Between a piston and the shoulder of its rod goes a disc that keeps a magnet ring in place and meets the bumper at the end of the stroke. Centred on a 14 mm spigot, it is clamped between the rod's 20 mm shoulder in front and the piston's hub behind, whose face is 35.8 mm across; the magnet, 49 mm outside and 37 mm inside, sits round that hub with 0.2 mm of slack, and all of it runs in a 50 mm bore with up to 4 mm of length for the disc. The bumper touches it from 30 to 45 mm diameter with up to 9.6 kN, in 1,200 cylinders a year.

A plain washer does the job: 47 mm outside, 14 mm inside and 2.5 mm thick, turned from 6061-T6 bar, parted off, faced in a step collet and anodised. Aluminium also leaves the magnet's field alone, where a steel disc would draw it in.

At 47 mm it covers the whole bumper and most of the magnet, and keeps 1.5 mm from the cylinder wall all round.

The thickness follows from the blow. About 65% of the bumper's face lies outside the hub, so 6.3 kN acts some 2.3 mm beyond the hub's edge. Spread over 112 mm of edge, that bends the 2.5 mm disc to about 125 MPa, under half of the alloy's yield strength.

Both faces are flat, and all edges have a 0.3 mm chamfer, so either side may face the piston.

The part in CadQuery (millimetres):

```python
"""Magnet holder."""

import cadquery as cq

EDGE = 0.3
SPIGOT_D = 14
HOLDER_D, HOLDER_T = 47, 2.5

result = (
    cq.Workplane("XY")
    .circle(HOLDER_D / 2)
    .circle(SPIGOT_D / 2)
    .extrude(HOLDER_T)
    .edges("%CIRCLE")
    .chamfer(EDGE)
)
```
